Under a crimping blade, this part supports the terminal's insulation barrel. Its front face is also the fixed side of the cut that parts the terminal from its strip. Datum: crimp centre x = 0, base plate top z = 0, front face y = 0.

- The terminal rests at z 28.5; the crimp is 2 mm wide and takes 1 kN.
- The blade's legs, x 3.1 to 5.5 on each side, come down to z 21.35.
- A pocket 29.03 mm wide locates the part sideways; 2.5 mm of its depth is free.
- Two M4 screws of the block in front pass through at x ±9.5, z 13.
- A shear slides on the front face and cuts 0.25 mm brass with up to 200 N. Its tang, 9 wide, 3 high and 2 mm deep, stands at z 12 to 15 at rest. This part must stop it there and 2.5 mm lower.

Yearly need: 1,000, plus spares.

Crimping and cutting both wear this part, so it is D2 tool steel, hardened, ground on its faces and wire-eroded. Erosion wants one profile straight through, and everything here is one.

The nose is 1.94 mm wide, 0.03 mm inside the crimp width on each side, and carries 1,000 / (1.94 × 2.5) = 206 MPa. A 0.15 mm hollow in its top cradles the barrel. The shoulders lie at z 21, so the blade's legs stay 0.35 mm clear. Below them the plate widens to 29 mm and stands on the base.

A window from z 9.5 to 15 takes the 3 mm tang and its 2.5 mm of travel, so its upper and lower edges are the shear's stops. At 10.2 mm wide it leaves the tang 0.6 mm on each side, and 2.15 mm of metal to the 4.5 mm screw holes.

CAD program (FreeCAD, mm):

```python
"""Insulation anvil."""

import math

import FreeCAD as App
import Part
from FreeCAD import Vector

BACK = Vector(0, 1, 0)
CLEAR = {3: 3.4, 4: 4.5, 5: 5.5, 6: 6.6}
PLAY = 0.06
EDGE = 0.5
STRIP_Z = 28.5  # top of track and anvils
INSULATION_Y = (0, 2.5)
CRADLE = 0.15  # hollow of the anvils
INSULATION_WIDTH = 2  # of the crimp
LEG_L = 5.5
BLOCK_W = 29
BLOCK_SCREWS = [(-9.5, 13), (9.5, 13)]
SHEAR_W = 9
SHEAR_Z = 12
SHEAR_TRAVEL = 2.5
TANG_H = 3
WINDOW_X, WINDOW_Z = SHEAR_W / 2 + 0.6, (SHEAR_Z - SHEAR_TRAVEL, SHEAR_Z + TANG_H)


def outline(points, y):
    """A polygon (x, z); the third number of a corner is its radius."""
    corners = [Vector(p[0], y, p[1]) for p in points]
    arcs = []
    ends = []  # where the outline reaches and leaves each corner
    for i, (p, corner) in enumerate(zip(points, corners)):
        if len(p) < 3:
            ends.append((corner, corner))
            continue
        radius = p[2]
        before = (corners[i - 1] - corner).normalize()
        after = (corners[(i + 1) % len(corners)] - corner).normalize()
        half_angle = before.getAngle(after) / 2
        length = radius / math.tan(half_angle)
        start, end = corner + before * length, corner + after * length
        middle = corner + (before + after).normalize() * (radius / math.sin(half_angle) - radius)
        arcs.append((i, Part.Arc(start, middle, end).toShape()))
        ends.append((start, end))
    arcs = dict(arcs)
    edges = []
    for i in range(len(corners)):
        if i in arcs:
            edges.append(arcs[i])
        edges.append(Part.LineSegment(ends[i][1], ends[(i + 1) % len(ends)][0]).toShape())
    return Part.Wire(edges)


def plate(points, y0, y1):
    return Part.Face(outline(points, y0)).extrude(BACK * (y1 - y0))


def rectangle(u, v, radius):
    return [(u[0], v[0], radius), (u[1], v[0], radius), (u[1], v[1], radius), (u[0], v[1], radius)]


def mirrored(half):
    return half + [(-p[0], *p[1:]) for p in reversed(half) if p[0]]


def anvil_outline():
    shoulder = STRIP_Z - LEG_L - 2
    side = BLOCK_W / 2
    nose = (INSULATION_WIDTH - PLAY) / 2
    half = [(side, 0), (side, shoulder - 3), (7, shoulder),
            (2.3, shoulder, 1), (nose, shoulder + 3.5, 8), (nose, STRIP_Z), (nose - 0.1, STRIP_Z), (0, STRIP_Z - CRADLE, 1)]
    return mirrored(half)


points = anvil_outline()
y = INSULATION_Y

part = plate(points, *y)
for x, z in BLOCK_SCREWS:
    part = part.cut(Part.makeCylinder(CLEAR[4] / 2, y[1] - y[0] + 2, Vector(x, y[0] - 1, z), BACK))
part = part.cut(plate(rectangle((-WINDOW_X, WINDOW_X), WINDOW_Z, EDGE), y[0] - 1, y[1] + 1))

result = part
Part.show(result)
```
